- Job: keeps a floor robot's battery pack from rattling in its bay, and takes up the tolerances of pack and cover.
- Datum: middle of the bay, on the cover's flat inner face.
- Pack: 0.15 kg. Its cells, 18.6 mm across, lie lengthwise in two rows, 9.2 mm to each side of the middle. One row is 133 mm long, the other half that. Their lowest lines are 2 mm above the cover.
- Bay: 38 × 134 mm at the cover.
- Load: the pack's 1.5 N, plus knocks when the robot hits furniture or is set down.
- The cover comes off for battery changes, and the pad should stay with it.
- 60,000 a year.

A 2 mm gap that varies with every pack calls for something soft, so the pad is 3 mm self-adhesive foam, squeezed by a third under the cells. It sticks to the cover and comes away with it.

The round cells sink in only along their lowest lines. A 1 mm dent in a 9.3 mm radius is 2 × √(2 × 9.3 × 1) = 8.6 mm wide, so each row touches the foam between about 5 and 13.5 mm from the middle. A width of 30 mm covers both rows.

At 120 mm long the contact is about 8.6 × (120 + 60) = 1,550 mm². Soft foam takes about 5 kPa to squeeze by a third, but only the lowest lines sink that deep, and the mean over a round dent is two thirds of it. That gives about 1,550 × 0.005 × 2/3 = 5 N, over three times the pack's weight, and the cover still closes easily.

The outline leaves 4 mm at the sides and 7 mm at the ends, so it can be placed by hand. Corners of 3 mm suit a steel-rule die and resist peeling.

CAD program (FreeCAD, mm):

```python
"""Battery pad."""

import FreeCAD as App
import Part
from FreeCAD import Vector

BATTERY_PAD = (30, 120, 3)  # across the cells, along them, and corner radius
SEAL_T = 3

length, width, corner = BATTERY_PAD
pad = Part.makeBox(length, width, SEAL_T, Vector(-length / 2, -width / 2, 0))
corners = [e for e in pad.Edges if abs(e.CenterOfMass.z - SEAL_T / 2) < 1e-6 and e.BoundBox.ZLength > SEAL_T / 2]
pad = pad.makeFillet(corner, corners)

result = pad
Part.show(result)
```
